This link carries the wrist of a 3 kg robot arm and rolls about its own length. Datum: the rear face, on the roll axis.

- Rear: a reducer with an Ø36 spigot and eight M3 on Ø64. Wires arrive on the axis through a tube of Ø13.
- Bend axis: crosswise, 188 mm ahead. The wrist is 60 mm wide and sweeps a radius of 81 mm.
- The wrist hangs between two round carriers, Ø70 x 4, whose outer faces stand 50 mm from the middle. Each has six M3 on Ø63; behind them go a reducer on one side and a trunnion on the other, both Ø55.
- Bend motor: 40 mm square, 80 mm long, crosswise, 63.5 mm ahead. Its plate is 72 x 43 mm, seats 37 mm from the middle and slides to tension a belt that runs outside the link.
- Removable covers close both sides.
- To zero the joints, a Ø4 gauge pin from the elbow housing enters the rear face 38 mm beside the roll axis, and another passes through the cheek into the wrist, 50 mm behind the bend axis and 18 mm above it. Both are on the trunnion's side.
- On that side too, a tie saddle holds the wires with one M3, 93 mm ahead and 9 mm above the roll axis.
- Bending at the rear face: 50 N m peak. Indoors. 450 a year.

A wrist held from both sides asks for a fork, and the motor asks for a room behind it. I sand cast both as one piece in A356, round a core with a print on each side. Bolted cheeks would need dowels to keep their bores in line. Here both 55 mm bores are cut in one pass.

The gap is 63 mm wide in the middle and flares with the draft, which leaves 1.5 mm on each side of the wrist. Its crotch stands 84 mm from the bend axis, 3 mm outside the wrist's sweep.

Each cheek is a shallow dish: a web about 7 mm thick with a 5 mm rim, open outwards for belt or wires. Bent in their own plane by 50 N m, the webs alone, 78 mm high, see under 4 MPa; the rims stiffen them sideways. The motor lies in the cored room, its plate on a milled seat with four M4 threads. A 14 mm thick rear wall takes the reducer's screws and the wire tube.

CAD program (build123d, mm):

```python
"""Forearm. The origin lies on the roll axis, 72 mm behind the rear face; the wrist is toward -y, and the bend axis runs along x."""

import functools
import math
from typing import NamedTuple
from build123d import *

FOREARM_LENGTH = 260
DRAFT = 1.5
STOCK = 2
LEAD = 0.5
SLOPE = math.tan(math.radians(DRAFT))
FINE_PITCH = {8: 1}  # M8 x 1; this part has none
PITCH = {2.5: 0.45, 3: 0.5, 4: 0.7, 5: 0.8, 6: 1, 10: 1.5, **FINE_PITCH}
ZERO_PIN = 4  # reamed holes in two links take one gauge pin when their joint stands at 0
COLLAR_R = 51
FORK_BACK, FORK_R, FORK_HALF, FORK_GAP, FORK_WALL, CROTCH = -72, 39, 50, 31.5, 5, -176
POCKET_FLOOR, FORK_BULKHEAD = 37, -86
CARRIER_D = 70
CARRIER_T = 4
CARRIER_PCD = 63


class Reducer(NamedTuple):
    d: float
    ring_h: float
    height: float
    pcd: float
    count: int
    screw: int
    out_d: float
    out_pcd: float
    out_count: int
    out_screw: int
    cup_r: float
    hollow: float = 0
    shaft: float = 0
    shaft_end: float = 0
    spigot: float = 0


ROLL_GEAR = Reducer(70, 14, 30, 64, 8, 3, 54, 44, 8, 3, 18, 14, 20, 48, 36)
WRIST_GEAR = Reducer(55, 22, 25, 49, 6, 3, 36, 29, 12, 3, 18)
BELT_PITCH = 3
PITCH_LINE = 0.38


class Pulley(NamedTuple):
    teeth: int
    bore: float
    width: float
    hub_d: float = 0
    hub_l: float = 0
    screw_z: float = 0

    @property
    def r(self):
        return self.teeth * BELT_PITCH / math.tau - PITCH_LINE


SMALL_PINION = Pulley(16, 6, 7, 18, 6, -3)
BEND_PULLEY = Pulley(16, 0, 5.5)


def centres(length, a, b):
    """Centre distance of two pulleys in a stock belt."""
    free = length - (a.teeth + b.teeth) * BELT_PITCH / 2
    return (free + math.sqrt(free**2 - 8 * (a.r - b.r) ** 2)) / 4


BEND_CENTRES = centres(297, BEND_PULLEY, SMALL_PINION)
BEND_MOTOR_Y = BEND_CENTRES - FOREARM_LENGTH
ROLL_TUBE = (13, 11, 62)
ROLL_TUBE_SUNK = 9


def frame(origin, z, x):
    return Location(Plane(origin, x_dir=x, z_dir=z))


def right(x, y=0, z=0):
    return frame((x, y, z), (1, 0, 0), (0, 1, 0))


def left(x, y=0, z=0):
    return frame((x, y, z), (-1, 0, 0), (0, 1, 0))


def back(y, x=0, z=0):
    return frame((x, y, z), (0, 1, 0), (1, 0, 0))


def polar(r, angle):
    return r * math.cos(math.radians(angle)), r * math.sin(math.radians(angle))


def circle(pcd, count, start=0):
    return [polar(pcd / 2, start + 360 * k / count) for k in range(count)]


def corners(w, h, x=0, y=0):
    return [(x + i * w / 2, y + j * h / 2) for i, j in ((-1, -1), (1, -1), (1, 1), (-1, 1))]


class Holes(NamedTuple):
    """Like holes in a face whose z points out of the metal. kind: drill, ream or tap (d is then the thread); sink: a counterbore."""
    at: Location
    points: list
    d: float
    depth: float
    kind: str = "drill"
    through: bool = False
    sink: tuple = ()

    @property
    def drilled(self):
        return self.depth + (0 if self.through or self.kind == "drill" else 3 * PITCH[self.d] if self.kind == "tap" else 1)

    def places(self, lift=0):
        return [self.at * Pos(x, y, lift) for x, y in self.points]


class Seat(NamedTuple):
    """A bore in a casting, from the face `at` down; cored: the diameter that the casting brings; fit: finished with the boring head."""
    at: Location
    d: float
    depth: float
    cored: float = 0
    fit: bool = False


def outline(points, plane=Plane.XY):
    """A polygon; a third number rounds that corner."""
    turn = sum(a[0] * b[1] - b[0] * a[1] for a, b in zip(points, [*points[1:], points[0]]))
    with BuildSketch(plane) as sketch:
        Polygon(*[p[:2] for p in (points if turn > 0 else points[::-1])], align=None)
        for p in points:
            if len(p) > 2:
                fillet(sketch.vertices().sort_by_distance((p[0], p[1], 0))[0], p[2])
    return sketch.sketch


def oblong(x0, x1, y0, y1, r, plane=Plane.XY):
    return outline([(x0, y0, r), (x1, y0, r), (x1, y1, r), (x0, y1, r)], plane)


def turned(profile, at=Location()):
    """The solid of an (r, z) profile."""
    with BuildPart() as part:
        revolve(outline(profile, Plane.XZ), Axis.Z)
    return at * part.part


def rod(d, z0, z1, at=Location(), bore=0):
    return turned([(bore / 2, z0), (d / 2, z0), (d / 2, z1), (bore / 2, z1)], at)


def brick(x0, x1, y0, y1, z0, z1):
    return Solid.make_box(x1 - x0, y1 - y0, z1 - z0, Plane((x0, y0, z0)))


def machine(*features):
    """Cuts seats and holes into the part that is being built."""
    for f in features:
        r = f.d / 2
        if isinstance(f, Seat):
            mouth = [(r, -LEAD), (r + LEAD, 0), (r + LEAD, STOCK + 2)] if f.fit else [(r, STOCK + 2)]
            add(turned([(0, -f.depth), (r, -f.depth), *mouth, (0, STOCK + 2)], f.at), mode=Mode.SUBTRACT)
            continue
        core, end = r - (PITCH[f.d] / 2 if f.kind == "tap" else 0.1), -f.depth - 0.5 * f.through
        tip = [(0, -f.drilled), (core, -f.drilled), (core, end)] if f.drilled > f.depth else [(0, end)]
        mouth = [(r, -f.sink[1]), (f.sink[0] / 2, -f.sink[1]), (f.sink[0] / 2, 0.5)] if f.sink else [(r, 0.5)]
        hole = turned([*tip, (r, end), *mouth, (0, 0.5)])
        add([place * hole for place in f.places()], mode=Mode.SUBTRACT)


BEND_SLOTS = corners(58, 28)
SADDLE_REACH = 9
ROLL_ZERO, BEND_ZERO = (-38, 0), (50, -18)
BEND_Y = -FOREARM_LENGTH
SIDE_POINTS = [(-137, -28), (-137, 28), (-187, -28), (-187, 28)]
FORK_FEATURES = {
    "pilot": Seat(back(FORK_BACK), ROLL_GEAR.spigot, 3.5, fit=True),
    "tube": Seat(back(FORK_BACK - 3.5), ROLL_TUBE[0], ROLL_TUBE_SUNK, fit=True),
    "way": Holes(back(FORK_BACK - 3.5), [(0, 0)], ROLL_TUBE[1], 11, through=True),
    "roll zero": Holes(back(FORK_BACK), [ROLL_ZERO], ZERO_PIN, 6, "ream"),
    "bend zero": Holes(left(-POCKET_FLOOR - STOCK, BEND_Y), [BEND_ZERO], ZERO_PIN, 8, "ream", True),
    "gear": Holes(back(FORK_BACK), circle(ROLL_GEAR.pcd, ROLL_GEAR.count), 3, 7.5, "tap"),
    "plate": Holes(right(POCKET_FLOOR, BEND_MOTOR_Y), BEND_SLOTS, 4, 7.5, "tap"),
    "saddle": Holes(left(-POCKET_FLOOR - STOCK), [(-165, -SADDLE_REACH)], 3, 6.5, "tap"),
}


def cheek_features(face):
    return {
        "carrier": Seat(face * Pos(BEND_Y, 0), CARRIER_D + 0.5, CARRIER_T, 50),
        "bore": Seat(face * Pos(BEND_Y, 0, -CARRIER_T), WRIST_GEAR.d, 15, 50, True),
        "screws": Holes(face * Pos(BEND_Y, 0, -CARRIER_T), circle(CARRIER_PCD, 6, 30), 3, 7.5, "tap"),
        "cover": Holes(face, SIDE_POINTS, 3, 6.5, "tap"),
    }


CHEEKS = [cheek_features(right(FORK_HALF)), cheek_features(left(-FORK_HALF))]
PLATE_SEAT = (BEND_MOTOR_Y - 39, BEND_MOTOR_Y + 39, -22.5, 22.5, 6)


def fork_view(plane, rear, inset, corner):
    r = FORK_R - inset
    with BuildSketch(plane) as view:
        add(outline([(BEND_Y, -r), (rear - inset, -r, corner), (rear - inset, r, corner), (BEND_Y, r)]))
        with Locations((BEND_Y, 0)):
            Circle(r)
    return view.sketch


@functools.cache
def fork_skin():
    rear, flare = FORK_BACK + STOCK, FORK_GAP + 50 * SLOPE
    with BuildPart() as gap:
        extrude(outline([(-320, -50), (-134, -50), (CROTCH + 1, -16, 12), (CROTCH, 0), (CROTCH + 1, 16, 12), (-134, 50), (-320, 50)], Plane.YZ), 40, both=True)
        extrude(outline([(-flare, -50), (flare, -50), (FORK_GAP, 0), (flare, 50), (-flare, 50), (-FORK_GAP, 0)], Plane.XZ), 330, mode=Mode.INTERSECT)
    with BuildPart() as part:
        extrude(fork_view(Plane.YZ, rear, 0, 16), FORK_HALF + STOCK, both=True)
        add(turned([(0, rear), (COLLAR_R - 2, rear), (COLLAR_R - 2, -82, 20), (FORK_R - 1, -142), (0, -142)], back(0)))
        add(gap.part, mode=Mode.SUBTRACT)
    return part.part


@functools.cache
def fork_room():
    h = FORK_R - FORK_WALL
    with BuildPart() as part:
        for side, floor in ((right, POCKET_FLOOR + STOCK), (left, -POCKET_FLOOR - STOCK)):
            extrude(oblong(-220, FORK_BULKHEAD, -h, h, 8, Plane(side(floor))), 25)
        extrude(outline([(FORK_BULKHEAD, -h, 8), (FORK_BULKHEAD, h, 8), (-144, h, 8), (-159, 22, 4), (-159, -22, 4), (-144, -h, 8)], Plane(right(-60))), 86)
        extrude(oblong(-23, 23, -21.5, 21.5, 4, Plane(right(0, BEND_MOTOR_Y))), 50)
        for y, z in SIDE_POINTS:
            extrude(oblong(y - 5, y + 5, *sorted((z * 23 / 28, z * 1.5)), 4, Plane.YZ), 70, both=True, mode=Mode.SUBTRACT)
    return part.part


def fork_eyes():
    return rod(50, -64, 64, right(0, BEND_Y))


with BuildPart() as part:
    add(fork_skin())
    add([fork_room(), fork_eyes()], mode=Mode.SUBTRACT)
    add(brick(-FORK_HALF, FORK_HALF, -320, FORK_BACK, -60, 60), mode=Mode.INTERSECT)
    extrude(oblong(*PLATE_SEAT, Plane(right(POCKET_FLOOR))), 15, mode=Mode.SUBTRACT)
    machine(*FORK_FEATURES.values(), *CHEEKS[0].values(), *CHEEKS[1].values())

result = part.part
```
